Each battery of a walking exoskeleton slides down the side of the back frame, and this piece guides it and holds it against the frame. The pack weighs 1.5 kg, sits 0.5 mm clear of the frame's side face and has a T-slot 283 mm long: its mouth is 9.6 mm wide, and between 2.9 and 6.3 mm from the frame's side face it widens to 14.6 mm. The frame offers three M4 threads, 10.5 mm deep, on the slot's centre line at 80 mm spacing. Allow for a jolt of 150 N pulling the pack straight off the frame. Packs are exchanged several times a day, by hand and without looking. One serves each of two packs, so 200 are made a year.

The slot asks for a T: a neck 9 mm wide and a head 14 mm wide, from 3.2 to 6 mm off the frame. That leaves 0.3 mm on every face, enough to slide freely without rattling much.

The jolt hardly loads it. Each lip stands out 2.5 mm, is 2.8 mm thick and takes 75 N over 200 mm, which bends it with less than 1 MPa. Wear matters more, so it is 6061, milled and then anodised. Milling the neck and then the head needs no special profile to be bought for 40 m a year.

At 200 mm it is shorter than the slot but guides the pack well, and reaches 20 mm past the outer screws. Rounded corners of 3 mm on the head help the slot find it sideways. A pack slid down flat against the frame, as a hand does without looking, has the floor of its slot at 5.8 mm and would catch by 0.2 mm on a square end of the head, which reaches 6 mm. So the head's outer edge has a chamfer of 1 mm, which starts at 5 mm and lifts the pack over. It runs all round, in one pass of the cutter, and the lips keep their 2.8 mm at the neck. Three M4 countersunk screws lie flush in the head, where the pack passes over them.

CAD program (CadQuery, mm):

```python
"""Battery rail."""

import cadquery as cq

TEE_L = 200
TEE_SCREWS = (-80, 0, 80)

foot = cq.Workplane("XY").rect(TEE_L, 9).extrude(3.2).edges("|Z").fillet(3)

rail = (
    cq.Workplane("XY", origin=(0, 0, 3.2))
    .rect(TEE_L, 14)
    .extrude(6 - 3.2)
    .edges("|Z")
    .fillet(3)
    .faces(">Z")
    .edges()
    .chamfer(1)  # lifts a pack that is slid down flat against the frame
    .union(foot)
)

# Clearance holes for ISO 10642 heads.
rail = (
    rail.faces(">Z")
    .workplane(origin=(0, 0, 6))
    .pushPoints([(x, 0) for x in TEE_SCREWS])
    .cskHole(4.5, 2.24 * 4, 90)
)

result = rail
```
